A filter's liquid port seals on a plain 12.7 mm spigot with an O-ring of 12.42 x 1.78 mm, and this piece keeps the ring in place and guides the spigot in. Heights are from the top face of the port's HDPE socket, which is 19.2 mm outside. Its open counterbore is 15.5 mm at that face and 15.4 mm at its flat floor, 5.2 mm down, where the ring lies. The finished port's mouth must stand 2 mm above the face, because the coater's spigots come down to a set height, up to 1 mm off centre. Pressure of 0.39 MPa pushes the ring outward against this piece. The ring should fill no more than 85% of its space. Photoresist and its solvents may touch it, and it is never taken out again. Each filter has two, so 60,000 a year.

The ring's thrust is 0.39 x π/4 x (15.4² - 12.7²) = 23 N. HDPE carries that easily and can be fused to the socket, so the piece needs no thread or snap. At 60,000 a year it is injection moulded, parted under its flange so that no parting line crosses the nose.

The square nose is 2.8 mm long and leaves the ring 2.4 mm of width. The ring's section of 2.49 mm² then fills 76% of a space of 1.36 x 2.4 mm. The nose tapers from 15.5 to 15.3 mm: it enters freely and is snug at the top, where it centres itself.

The bore of 12.9 mm leaves the spigot 0.1 mm a side, too little for the ring to squeeze through. Above it, a chamfer 1.5 mm wide and 2 mm high catches a spigot that is 1 mm off. The 2 mm flange sits on the socket's face and matches its outside, which leaves an open seam for fusing.

The model, in OpenSCAD:

```openscad
// Port retainer.

$fn = 96;

DEEP_DRAFT = 0.6;
DEEP_SLOPE = tan(DEEP_DRAFT);
PLAY = 0.1;
PORT_Z = 27.7;
PORT = [19.2, 15.4, 12.7];  // AS568-014 ring on a plain 1/2 inch spigot
GLAND_Z = 20.5;
GLAND_W = 2.4;
// a retainer forms each socket's mouth and the outer wall of its gland
RETAINER_T = 2;
LEAD_IN = 1.5;
SOCKET_Z = PORT_Z - RETAINER_T;

outside = PORT[0];
groove = PORT[1];
spigot = PORT[2];
bore = spigot / 2 + PLAY;
tip = GLAND_Z + GLAND_W - SOCKET_Z;

rotate_extrude()
    polygon([
        [bore, tip],
        [groove / 2 - PLAY / 2, tip],
        [groove / 2 + PLAY / 2, 0],
        [outside / 2 + RETAINER_T * DEEP_SLOPE, 0],
        [outside / 2, RETAINER_T],
        [bore + LEAD_IN, RETAINER_T],
        [bore, 0]
    ]);
```
